- Covers the cooling-air intake in a spraying drone's nose and holds a foam filter, which the user changes in the field without tools.
- Datum: centre of the intake, on the outer face of its 2 mm wall.
- The wall has three windows, 26 mm wide and 30 mm high, at 28 mm pitch. The outer ones have notches 8.5 mm high that reach ±44 mm.
- The intake lies in a recess 100 mm wide, whose ceiling is 21 mm above the datum. It is open in front and below.
- Filter: open-cell foam 95 x 37 mm and 7 mm thick, to be held at 5 mm. It can be notched at its ends.
- Exposure: rain, spray mist, leaves, 0 to 40 °C.
- Volume: 3,000 a year.

The filter has to come out by hand, so the grille snaps on and needs no screws. I choose unfilled PA12, because the hooks must bend again and again, and must still fit their notches when wet.

It is a tray of 98 x 40 mm and 7 mm depth. Nine bars, 4 mm wide with 6.4 mm between them, keep leaves out. They are 2 mm thick, which leaves 5 mm behind them and squeezes the foam to its size.

One hook at each end passes the intake's notch. Its barb reaches 0.5 mm behind the edge and has 0.2 mm of play behind the wall. A pull at the middle bows the tray, and the hooks let go.

PA6 also bends well, but does not suit the wet. Soaked, it grows by about 2%, or 0.9 mm at each hook, where the notch leaves 0.1 mm. The hooks' tips, drawn at ±43.5 mm, would then stand at ±44.4 mm and miss the notches, so a soaked grille would not snap back on. PA12 grows by only about 0.3%, or 0.13 mm at each hook. That is 0.03 mm more than the notch leaves, which the hooks take up by bending: they bend 0.5 mm whenever they snap in. Their tips then stand at ±43.6 mm and still enter the notches.

The barbs would normally need slides. Here a finger of the mould reaches through beside each hook and forms the barb in a straight pull. The hooks narrow toward their tips by 4° a side, so that the steel closes without rubbing.

The part in build123d (millimetres):

```python
"""Intake grille. Along z out of the nose: a tray of bars for the filter, with two hooks that pass the intake's edges.
A pull at its middle bows it, and the hooks let go.
Unfilled PA12: in PA6 the hooks would outgrow the intake's notches when soaked."""

from math import copysign, radians, tan
from build123d import *

SHUT_OFF = 4  # degrees; lean of the hooks' flanks, where the halves of the mould close on each other
WALL = 2
GRILLE_W, GRILLE_H, GRILLE_DEPTH, INTAKE_HALF, HOOK_H = 98, 40, 7, 44, 8
HOOK_CATCH = -WALL - 0.2  # the barbs' faces, behind the intake's wall


def both_sides(half):
    return half + [(-x, y) for x, y in reversed(half)]


CUT = Mode.SUBTRACT


def level(z):
    return Plane.XY.offset(z)


def outline(plane, points, radius=0, inset=0):
    """A polygon on a plane, set in and rounded if asked."""
    with BuildSketch(plane) as sketch:
        clockwise = sum(a[0] * b[1] - b[0] * a[1] for a, b in zip(points, points[1:] + points[:1])) < 0
        Polygon(*(points[::-1] if clockwise else points), align=None)
        if inset:
            offset(amount=-inset, kind=Kind.INTERSECTION)
        if radius:
            fillet(sketch.vertices(), radius)
    return sketch.sketch


def panels(plane, width, height, radius, points=((0, 0),)):
    with BuildSketch(plane) as sketch:
        with Locations(*points):
            RectangleRounded(width, height, radius)
    return sketch.sketch


def wedge(plane, half, at, wide, narrow):
    """The room between two shut-off flanks, which close in from z = wide to z = narrow and lie `half` off the middle at z = at."""
    lean = copysign(tan(radians(SHUT_OFF)), wide - narrow)
    return extrude(outline(plane, both_sides([(half + (z - at) * lean, z) for z in (wide, narrow)])), 50, both=True, mode=Mode.PRIVATE)


def hook_flanks():
    """The grille's hooks narrow toward their tips."""
    return wedge(Plane.YZ, HOOK_H / 2, 0, GRILLE_DEPTH, -GRILLE_DEPTH)


face = GRILLE_DEPTH - 2
hook = [(INTAKE_HALF - 1.5, GRILLE_DEPTH), (INTAKE_HALF - 1.2, -4.6), (INTAKE_HALF - 0.5, -4.6), (INTAKE_HALF + 0.5, -2.7),
        (INTAKE_HALF + 0.5, HOOK_CATCH), (INTAKE_HALF - 0.1, HOOK_CATCH), (INTAKE_HALF - 0.2, GRILLE_DEPTH)]
with BuildPart() as hooks:
    for side in (1, -1):
        extrude(outline(Plane.XZ, [(side * x, z) for x, z in hook]), HOOK_H, both=True)
    add(hook_flanks(), mode=Mode.INTERSECT)
with BuildPart() as part:
    extrude(panels(Plane.XY, GRILLE_W, GRILLE_H, 3), GRILLE_DEPTH, taper=1.5)
    extrude(panels(Plane.XY, GRILLE_W - 3.2, GRILLE_H - 3.2, 1.5), GRILLE_DEPTH, taper=1.5, mode=CUT)
    extrude(panels(level(face), 4, GRILLE_H - 2, 0.5, [(10.4 * k, 0) for k in range(-4, 5)]), 2, taper=5)
    add(hooks.part)

result = part.part
```
